Four cameras look out sideways from under a tunnel robot's floor, two to each side. Design their common housing. Heights are down from the floor's underside; x is from the centre plane, y from the housing's middle.

- Cameras: 30 mm square, 40 mm long, plus a 6 mm lead boot. At y −17 and +17 on each side, looking 45 degrees down.
- Front of each: an 18 mm lens that stands 7 mm proud, with a 95 degree view, and two M3 threads at ±11 mm on a diagonal.
- Floor: M4 threads at x ±30, y ±43; a 56 × 62 mm opening for the leads at y +3.
- A tank begins 53 mm ahead of the middle.
- Room: 70 mm down, x ±85.
- The cameras give off 12 W and are rated to 60 °C; the tunnel air reaches 40 °C. Water must drain.
- 60 a year.

Sealed cameras don't need a sealed box, but their 12 W must get out. So I make an open, vented housing and print it in PA12 powder, which forms slots and sloping faces without tools.

Each side has a flat face at 45 degrees with 18.6 mm lens holes. The wall is 3 mm, so the lenses stand 4 mm outside it and the housing doesn't cut into their view. Screws through the wall hold the cameras.

Nine slots, 4 × 56 mm, open the bottom, and nine of 4 × 36 mm each end wall: about 45 cm² in all. Air enters there and rises with the leads through the floor's opening. The bottom slots also drain water. I estimate 16 K of warming, so 56 °C against the 60 °C limit, which must be tested.

The body is 74 mm long and 57 mm deep. Ears 4 mm thick take the floor screws outside the end walls.

The model, in FreeCAD:

```python
"""Camera housing. z is up, with the floor's underside at z = 355; the housing's middle is at y = 128, and the tank lies toward -y."""

import math
import FreeCAD as App
import Part
from FreeCAD import Vector

FLOOR_Z = 355
WALL = 3
CAMERA_AT = (52, 313)
CAMERA_TILT = 45
CAMERA_SCREW = 11
LENS_D = 18
VIDEO_Y, THERMAL_Y, CASE_ROOM, CASE_EAR, CASE_SCREW_X = 111, 145, (66, 301, 17), (12, 4), 30  # the room's half width, floor and length past a camera's axis
CASE_YS = (VIDEO_Y - CASE_ROOM[2] - WALL, THERMAL_Y + CASE_ROOM[2] + WALL)
VENTS, VENT_W, VENT_PITCH, BOTTOM_VENT_L, END_VENT_L, END_VENT_Z = 9, 4, 8, 56, 36, 325
CLEAR = {3: 3.4, 4: 4.5, 5: 5.5, 6: 6.6, 8: 9, 12: 13.5}
DOWN = Vector(0, 0, -1)
RIGHT = Vector(1, 0, 0)
AFT = Vector(0, 1, 0)


def blend(before, corner, after, radius):
    """Start, middle and end of the arc that rounds a corner."""
    u, v = (before - corner).normalize(), (after - corner).normalize()
    half = u.getAngle(v) / 2
    run = radius / math.tan(half)
    return corner + u * run, corner + (u + v).normalize() * (radius / math.sin(half) - radius), corner + v * run


def outline(corners, placement):
    """A face within corners (u, v, radius)."""
    points = [Vector(c[0], c[1], 0) for c in corners]
    arcs = [blend(points[k - 1], p, points[(k + 1) % len(points)], c[2]) if c[2] else (p, p, p)
            for k, (p, c) in enumerate(zip(points, corners))]
    edges = []
    for arc, following, c in zip(arcs, arcs[1:] + arcs[:1], corners):
        if c[2]:
            edges.append(Part.Arc(*arc).toShape())
        edges.append(Part.LineSegment(arc[2], following[0]).toShape())
    face = Part.Face(Part.Wire(edges))
    face.Placement = placement
    return face


def both_sides(half):
    """The corners of the right half, followed by their mirror images."""
    return half + [(-c[0], *c[1:]) for c in reversed(half)]


CASE_SCREWS = [(x, y) for x in (-CASE_SCREW_X, CASE_SCREW_X) for y in (CASE_YS[0] - CASE_EAR[0] / 2, CASE_YS[1] + CASE_EAR[0] / 2)]


def camera_place(side, y):
    """A camera's face on the inside of its housing; it looks along -z of this place."""
    turned = App.Placement(Vector(0, y, 0), App.Rotation(Vector(0, 0, 1), 90 - 90 * side))
    return turned * App.Placement(Vector(CAMERA_AT[0], 0, CAMERA_AT[1]), App.Rotation(AFT, -CAMERA_TILT))


def case_section(wall, y):
    x, z, slope = CASE_ROOM[0] + wall, CASE_ROOM[1] - wall, math.tan(math.radians(CAMERA_TILT))
    face_x = CAMERA_AT[0] + wall / math.sin(math.radians(CAMERA_TILT))
    corners = [(face_x + (z - CAMERA_AT[1]) / slope, z, 2 + wall), (x, CAMERA_AT[1] + (x - face_x) * slope, 2 + wall), (x, FLOOR_Z, 0)]
    return outline(both_sides(corners), App.Placement(Vector(0, y, 0), App.Rotation(RIGHT, 90)))


def vent(x, vent_l, depth):
    """A slot along y, with its middle at x, that goes up from z = 0."""
    r, y = VENT_W / 2, (vent_l - VENT_W) / 2
    edges = [
        Part.LineSegment(Vector(x + r, -y, 0), Vector(x + r, y, 0)),
        Part.Arc(Vector(x + r, y, 0), Vector(x, y + r, 0), Vector(x - r, y, 0)),
        Part.LineSegment(Vector(x - r, y, 0), Vector(x - r, -y, 0)),
        Part.Arc(Vector(x - r, -y, 0), Vector(x, -y - r, 0), Vector(x + r, -y, 0)),
    ]
    return Part.Face(Part.Wire([e.toShape() for e in edges])).extrude(Vector(0, 0, depth))


length, spots = CASE_YS[1] - CASE_YS[0], [(0, 0, LENS_D + 0.6)] + [(k * CAMERA_SCREW, k * CAMERA_SCREW, CLEAR[3]) for k in (-1, 1)]
middle_y = sum(CASE_YS) / 2

case = case_section(WALL, CASE_YS[0]).extrude(AFT * length)
ear_x, ear_y = CASE_SCREW_X + 8, length / 2 + CASE_EAR[0]
ears = outline(both_sides([(ear_x, -ear_y, 6), (ear_x, ear_y, 6)]), App.Placement(Vector(0, middle_y, FLOOR_Z), App.Rotation()))
part = case.fuse(ears.extrude(DOWN * CASE_EAR[1])).removeSplitter()
part = part.cut(case_section(0, CASE_YS[0] + WALL).extrude(AFT * (length - 2 * WALL)))

tools = []
for place in (camera_place(side, y) for side in (1, -1) for y in (VIDEO_Y, THERMAL_Y)):
    for u, v, d in spots:
        tools.append(Part.makeCylinder(d / 2, WALL + 2, place.multVec(Vector(u, v, 1)), place.Rotation.multVec(DOWN)))
for x, y in CASE_SCREWS:
    tools.append(Part.makeCylinder(CLEAR[4] / 2, CASE_EAR[1], Vector(x, y, FLOOR_Z), DOWN))

bottom = App.Placement(Vector(0, middle_y, CASE_ROOM[1]), App.Rotation(RIGHT, 180))
end = App.Placement(Vector(0, CASE_YS[0], END_VENT_Z), App.Rotation(RIGHT, -90))
for face, vent_l, depth in ((bottom, BOTTOM_VENT_L, WALL), (end, END_VENT_L, length)):
    for k in range(VENTS):
        slot = vent((k - (VENTS - 1) / 2) * VENT_PITCH, vent_l, depth)
        tools.append(slot.transformed(face.toMatrix()))

for tool in tools:
    part = part.cut(tool)

result = part.removeSplitter()
Part.show(result)
```
